The thumb latch of a lockable server cover needs its slider: 30,000 a year, indoors, tools without side cores. Millimetres: x right from the cover's left end, heights forward from the ear's bearing face.

At rest its nose, 11 wide, stands 3 out through an end wall (inner face x 2.3). It snaps in when the cover is pushed on, and 4 of travel right must free it. Guides are 11.5 apart at height 0 and close forward by 1.5° a side; left of the forks they stand only above height 3.5, which leaves room behind them; a plate lies at height −4.7, the cover's inside at 9.2 and its outside at 12. The thumb reaches through a slot 13.6×9.6, centred at x 9.5. A stop stands at x 21, a locked cam at x 17.25.

Two springs (bore 3.7, free 12.2, fitted 9.5) at y ±9.05 push washers 0.5 thick, bore 3.2, against rear-open forks 3.6 wide at x 14.3. It drops in from behind.

Loads: 100 N rearward on the nose, 50 N on the locked slider.

It slides on metal and has a shape too involved to press, so it is moulded in acetal. The mould parts at the nose's front face and through the peg axes, and opens straight.

The nose is square in front, so a pull cannot drive it back. Behind, a ramp of 3 mm over 4 mm, 37° off the way in, pushes it aside on fitting. The heel is at x 17, which gives exactly 4 mm to the stop and 0.25 mm to the locked cam.

Wings carry two 3 mm pegs, 13.4 mm long. Free spring and washer take 12.7 mm, so both sit wholly on the peg before the slider goes in, and the pegs pass through the forks.

The body is cored from behind to 1.8 mm walls. The round pad, 8.8 mm across, clears the slot by 0.4 mm a side, and its raised rib gives the thumb a hold while staying 0.6 mm below the outside.

CAD program (CadQuery, mm):

```python
"""Slider. Origin: on the pad's axis, level with the nose's front face."""

import cadquery as cq
from math import radians, tan

DEPTH = 23.5
WALL = 2.7
END_WALL = 2.3
RIB = 2
DRAFT, INSIDE_DRAFT, RIB_DRAFT, HOLE_DRAFT = 1, 2, 1.5, 3
RIB_ROOT = DEPTH - WALL + 0.3
PLAY = 0.25
CATCH_Z = 11.5  # front face of the nose; this and the tops below count from the cover's rear
NOSE_W, NOSE_OUT, NOSE_H, NOSE_TIP = 11, 3, 4.5, 0.5
NOSE_POCKET_X, NOSE_POCKET_H = 2, 2.5
SLIDER_TOP, PAD_X, PAD_D, PAD_TOP = 20.3, 7.5, 8.8, 21.5
GRIP_T, GRIP_L, GRIP_TOP, GRIP_R = 2.1, 8.4, 22.9, 0.3
SLIDER_WALL, SLIDER_FACE, SLIDER_R, POCKET_R, HEEL_X = 1.8, 1.4, 0.8, 0.4, 17
WING_T, WING_Y, WING_H, WING_ROOT, PEG_D, PEG_L, PEG_LEAD = 2, 11.2, 3, 1, 3, 13.4, 0.4
FORK_GAP = 3.6
RIB_GROWTH = (RIB_ROOT - CATCH_Z) * tan(radians(RIB_DRAFT))  # a side, from the springs' axes to the ribs' roots
GUIDE_Y = NOSE_W / 2 + PLAY - RIB_GROWTH + RIB / 2
FORK_PITCH = FORK_GAP + RIB - 2 * RIB_GROWTH
SPRING_Y = GUIDE_Y + FORK_PITCH / 2


def rectangle(x0, x1, width):
    """A rectangle from x0 to x1, centred on the x axis."""
    return cq.Sketch().push([((x0 + x1) / 2, 0)]).rect(x1 - x0, width).reset()


def rise(sketch, z, height, draft):
    """Extrudes a sketch from z up, thinner toward its end."""
    return cq.Workplane("XY", origin=(0, 0, z)).placeSketch(sketch).extrude(height, taper=draft)


def hang(sketch, height, draft):
    """Extrudes a sketch from the origin's level down, thinner toward its end."""
    return rise(sketch, 0, height, draft).mirror("XY")


left, right, top = END_WALL - PAD_X, HEEL_X - PAD_X, SLIDER_TOP - CATCH_Z
pad_top, tip = PAD_TOP - CATCH_Z, -NOSE_OUT - PAD_X

body = rectangle(left, right, NOSE_W).vertices().fillet(SLIDER_R).reset()
slider = rise(body, 0, top, INSIDE_DRAFT).union(hang(body, NOSE_H, DRAFT))

# Wings, flared at the root, and pegs for the springs
wing_back = left + WING_T
flare_y = NOSE_W / 2 + WING_ROOT
flare = 2 * WING_ROOT
wings = cq.Sketch().polygon(
    [
        (left, -WING_Y),
        (wing_back, -WING_Y),
        (wing_back, -flare_y),
        (wing_back + flare, -flare_y + flare),
        (wing_back + flare, flare_y - flare),
        (wing_back, flare_y),
        (wing_back, WING_Y),
        (left, WING_Y),
        (left, -WING_Y),
    ]
)
slider = slider.union(rise(wings, 0, WING_H, INSIDE_DRAFT)).union(hang(wings, NOSE_H, DRAFT))
pegs = (
    cq.Workplane("YZ", origin=(left + WING_T / 2, 0, 0))
    .pushPoints([(SPRING_Y, 0), (-SPRING_Y, 0)])
    .circle(PEG_D / 2)
    .extrude(WING_T / 2 + PEG_L)
    .faces(">X")
    .edges()
    .chamfer(PEG_LEAD)
)
slider = slider.union(pegs)

# Nose for the pocket of the left rack ear: square in front, a ramp behind, 37 degrees off the way in
slider = slider.union(hang(rectangle(tip, left + 1, NOSE_W), NOSE_H, DRAFT))
ramp = (
    cq.Workplane("XZ")
    .polyline([(tip, -NOSE_TIP), (tip, -NOSE_H), (tip + NOSE_OUT, -NOSE_H)])
    .close()
    .extrude(NOSE_W, both=True)
)
slider = slider.cut(ramp)

# Thumb pad with its rib
pad = cq.Workplane("XY", origin=(0, 0, top)).circle(PAD_D / 2).extrude(pad_top - top, taper=HOLE_DRAFT)
grip = rectangle(-GRIP_T / 2, GRIP_T / 2, GRIP_L).vertices().fillet(GRIP_R).reset()
rib = rise(grip, pad_top, GRIP_TOP - PAD_TOP, HOLE_DRAFT).faces(">Z").edges().fillet(GRIP_R * 2 / 3)
slider = slider.union(pad).union(rib)

# Cored out from behind
core = (
    rectangle(left + SLIDER_WALL, right - SLIDER_WALL, NOSE_W - 2 * SLIDER_WALL)
    .vertices()
    .fillet(1)
    .reset()
)
pocket = rise(core, -NOSE_H, NOSE_H + top - SLIDER_FACE, DRAFT).faces(">Z").edges().fillet(POCKET_R)
nose_core = rectangle(NOSE_POCKET_X - PAD_X, 0, NOSE_W - 2 * SLIDER_WALL)
slider = slider.cut(pocket).cut(rise(nose_core, -NOSE_H, NOSE_POCKET_H, DRAFT))
slider = slider.edges(
    cq.selectors.BoxSelector(
        (tip + NOSE_OUT, 1 - NOSE_W / 2, 1 - NOSE_H),
        (left, NOSE_W / 2 - 1, -NOSE_TIP),
    )
).fillet(POCKET_R)

result = slider
```
